The rear cover of a temperature chamber is a foam-filled steel pan, held by four M5 screws that pass through its full thickness. Each screw needs a support, or it would crush the pan and the soft seals behind it.

The support stands between the chamber's outer wall and the inside of the cover's outer sheet, 66 mm apart when the seals are squeezed correctly. It also passes through the cover's thin inner sheet, which can be anywhere from −55 to +80 °C, while the outer sheet is at room temperature. Ice or dew must not form on the outside.

Each screw is tightened to about 3 kN. The support is bonded into the cover and surrounded by foam. For a dozen machines we need 48 a year.

A steel sleeve would carry the clamping force but also lead cold from the inner sheet to the outer one. Phenolic laminate conducts far less and is still strong enough, so the post is a plain sleeve of that.

It is 20 mm in diameter with a 5.5 mm hole for the M5 screw. That leaves 290 mm² of section, and 3 kN presses it with about 10 MPa, a small part of what laminate bears.

The 66 mm length is the one size that counts. The post is a solid stop, so the screws can be pulled tight and the seals still get the right squeeze. Both ends are faced square on the lathe, from rod already at diameter, and the hole is drilled in the same setting. Small 0.5 mm chamfers on the outer edges keep the layers from splitting when the post is pushed into place.

The part in CadQuery (millimetres):

```python
"""Cover post."""

import cadquery as cq

CLEAR = {3: 3.4, 4: 4.5, 5: 5.5, 6: 6.6, 8: 9, 10: 11, 12: 13.5, 16: 17.5}

SKIN = 2
REAR_Y = 208
LID_Y = 276
LID_POST_D, LID_POST_L = 20, LID_Y - SKIN - REAR_Y  # the cover's screws clamp through these, and they set the gaskets' squeeze

result = (
    cq.Workplane("XY")
    .circle(LID_POST_D / 2)
    .circle(CLEAR[5] / 2)
    .extrude(LID_POST_L)
    .edges(cq.selectors.RadiusNthSelector(-1))
    .chamfer(0.5)
)
```
